The plastic hood over a drilling rig's tail needs something firm to screw to along its bottom edge.

- The hood's flank is 1,700 mm long and 6 mm thick. It stands upright and flat for the first 80 mm above a steel deck, then bends.
- The piece stands on the deck, against the flank's inner face.
- Four M8 × 16 screws come from outside, 42 mm above the deck, at 120, 600, 1,080 and 1,560 mm from the flank's rear end. Nobody can reach behind to hold a nut.
- The hood weighs about 25 kg and comes off for service.
- One on each side of the rig, 120 a year.

The hood's screws are the only real demand, so this is a plain strip with threads in it: 9.5 mm S355 plate, laser-cut to 1,640 × 65 mm, drilled, tapped and welded to the deck.

Thickness follows from the thread. A 16 mm screw has 10 mm left after the 6 mm hood, which just fills the plate and gives about 1.2 diameters of thread. That stands up to repeated removal, with no loose nuts behind the hood.

At 65 mm high the strip ends 15 mm below the place where the flank starts to bend, so the hood lies flat on it. It stops 20 mm short of the flank's rear end and about 40 mm short of the front.

The part in FreeCAD (millimetres):

```python
"""Hood sill, drawn lying flat: x runs forward from the flank's rear end, y up from the floor under the rig, with the deck at y = 830."""

import FreeCAD as App
import Part
from FreeCAD import Vector

T10 = 9.53

TAIL_DECK = 830
SILL_SCREWS = [(x, TAIL_DECK + 42) for x in range(120, 1600, 480)]


def make_hood_sill():
    """A flat piece about its middle plane."""
    sill = Part.makeBox(1660 - 20, 65, T10, Vector(20, TAIL_DECK, -T10 / 2))
    holes = [Part.makeCylinder(8 / 2, T10 + 2, Vector(x, y, -T10 / 2 - 1)) for x, y in SILL_SCREWS]
    return sill.cut(holes)


result = make_hood_sill()
Part.show(result)
```
